A fibre cord's pull is taken by its aramid yarn, which is squeezed onto a post at the back of the plug. Please design that post.

Measure from the rear face of the plug's plastic body, which is 4.47 mm square. The post may reach 3 mm into the body, which is formed round it in PA6 and must hold it against the pull and the cord's twist. Behind the face, a soft metal sleeve with a 3.2 mm bore slips over post and yarn and is then squeezed down. A 1.3 mm tube slides 1.3 mm to and fro through the middle; at rest it ends 6 mm behind the face and must stand clear of the post, so that an epoxy needle finds it. The cord's fibre and yarn come in from behind.

The pull is 44 N, held for long periods, at up to 60 °C. Yearly need: 800,000.

A steady squeeze at 60 °C would make a plastic post creep and let the yarn go, so this one is brass. It is turned from tube on an automatic lathe, in one set-up.

It is 3 mm across, which leaves 0.1 mm a side for yarn under the sleeve before crimping. The 1.6 mm bore clears the sliding tube by 0.15 mm a side. At 8 mm long, it fills the 3 mm in the body and ends 5 mm behind the face, 1 mm short of the tube's end.

Three grooves, each 0.8 mm wide, suit one tool. The body's plastic fills the first and is sheared over π × 3 × 0.8 = 7.5 mm², about 6 MPa at 44 N. But at 2.7 mm across, like the other two, the groove's step would bear on only π/4 × (3² − 2.7²) = 1.34 mm² of it, at 33 MPa: too much for PA6 under a steady pull at 60 °C, and the post would creep out. So this groove is cut to 2.2 mm across, which brings the pressure down to 44/3.27 = 13 MPa. The sleeve is pressed into the other two, so the yarn must bend round their edges. Even at these the brass carries only 44/3.7 = 12 MPa, and at the first 44/1.79 = 25 MPa. The cord end is chamfered 0.15 mm inside and out. The other end, if smooth, could turn in the body when the cord is twisted, so it has a straight knurl, 0.15 mm deep and 1.5 mm long, made in the same set-up. The knurl stops 0.2 mm short of the first groove, to leave the groove's step whole.

The model, in CadQuery:

```python
"""Crimp post. X runs back toward the cord, and the body's rear face is at X = 19."""

import cadquery as cq

POST_D, POST_BORE, POST_X, POST_END, POST_CHAMFER = 3, 1.6, 16, 24, 0.15
ANCHOR, ANCHOR_D, GRIPS, GROOVE_W, GROOVE_D = 17.7, 2.2, (20.3, 22), 0.8, 2.7
KNURL_L, KNURL_DEPTH, FLUTES = 1.5, 0.15, 18  # it ends short of the anchor groove, whose step takes the pull


def tube(x, length, bore, diameter):
    """A tube along X, starting at x."""
    return (
        cq.Workplane("YZ", origin=(x, 0, 0))
        .circle(diameter / 2)
        .circle(bore / 2)
        .extrude(length)
    )


post = tube(POST_X, POST_END - POST_X, POST_BORE, POST_D)
post = post.faces(">X").edges().chamfer(POST_CHAMFER)
post = post.cut(tube(ANCHOR, GROOVE_W, ANCHOR_D, 2 * POST_D))
for x in GRIPS:
    post = post.cut(tube(x, GROOVE_W, GROOVE_D, 2 * POST_D))

# The knurl's V-shaped flutes key the post against the cord's twist
knurl = (
    cq.Workplane("YZ", origin=(POST_X, 0, 0))
    .polarArray(POST_D / 2, 0, 360, FLUTES)
    .polygon(4, 2 * KNURL_DEPTH)
    .extrude(KNURL_L)
)
post = post.cut(knurl)

result = post
```
